In the boiler of an oil diffusion pump, about an eighth of the vapour has to be gathered for the top nozzle, and it should come from the heaviest oil, which is what remains after the light fractions have boiled off further out. With the boiler floor and the pump's axis as datum, the oil stands 24 mm deep at about 240 °C over six heaters, 150 mm across, centred on a 160 mm radius; a splash plate with a 93 mm hole has its underside at 86 mm, and the 90 mm tube to the top nozzle comes down through it to 75 mm. The part hangs from that plate inside a splash ring of 300 mm bore, carries only its own weight, and is needed 200 times a year.

A bell that dips into the oil separates the two vapours without any seal. It is spun from 2 mm DC01, nickel plated, and its flat end is welded under the splash plate.

The rim ends 3 mm above the floor and so stands 21 mm deep in oil. Vapour cannot cross, but oil creeps inward through the 3 mm gap after it has passed over most of the heated floor and lost its light fractions.

The radius sets the share of vapour. The heaters' inner edges lie at 160 − 75 = 85 mm, and a bell of 115 mm inside radius covers about 11% of each heater, close to the eighth that is wanted.

Above the straight rim a cone leads the vapour in towards the tube. The top opening is 104 mm, 7 mm clear of the tube all round, as the plate's smaller hole does the closing. The flat round it is 12 mm wide and lies against the plate for the weld.

CAD program (CadQuery, mm):

```python
"""Fractionating bell. Dips into the oil over the heaters' inner edges and leads about an eighth of the vapour to the top nozzle.

Drawn upside down: z = 0 is the inner face of the flat end, 84 mm above the boiler floor, and z counts downwards from there.
"""

import math

import cadquery as cq

BOILER_Z = 150
BOILER_T = 20
FLOOR = BOILER_Z + BOILER_T
SHEET, CORNER = 2, 6
SPLASH_Z = 232
SPLASH_GAP = 24
BELL_R, BELL_GAP, BELL_Z = 115, 3, SPLASH_Z + SPLASH_GAP - SHEET
BELL = [(52, 0), (66, 0), (BELL_R, 40), (BELL_R, BELL_Z - FLOOR - BELL_GAP)]


def round_corners(body, corners, radius):
    """Fillet the circular edges that pass through the (r, z) corners."""
    return (
        body.edges("%CIRCLE")
        .filter(lambda e: any(math.hypot(e.radius() - r, e.Center().z - z) < 0.01 for r, z in corners))
        .fillet(radius)
    )


profile = BELL
t = SHEET

# Outer skin, one sheet thickness outside the profile
(r0, z0), (r1, z1), (r2, z2), (r3, z3) = profile
slope = math.atan2(z2 - z1, r2 - r1)
outer = [
    (r0, z0 - t),
    (r1 + t * math.tan(slope / 2), z1 - t),
    (r2 + t, z2 - t * math.tan(math.pi / 4 - slope / 2)),
    (r3 + t, z3),
]

piece = (
    cq.Workplane("XZ")
    .polyline(profile + outer[::-1])
    .close()
    .revolve(360, (0, 0, 0), (0, 1, 0))
)
piece = round_corners(piece, profile[1:3], CORNER)
piece = round_corners(piece, outer[1:3], CORNER + t)

result = piece
```
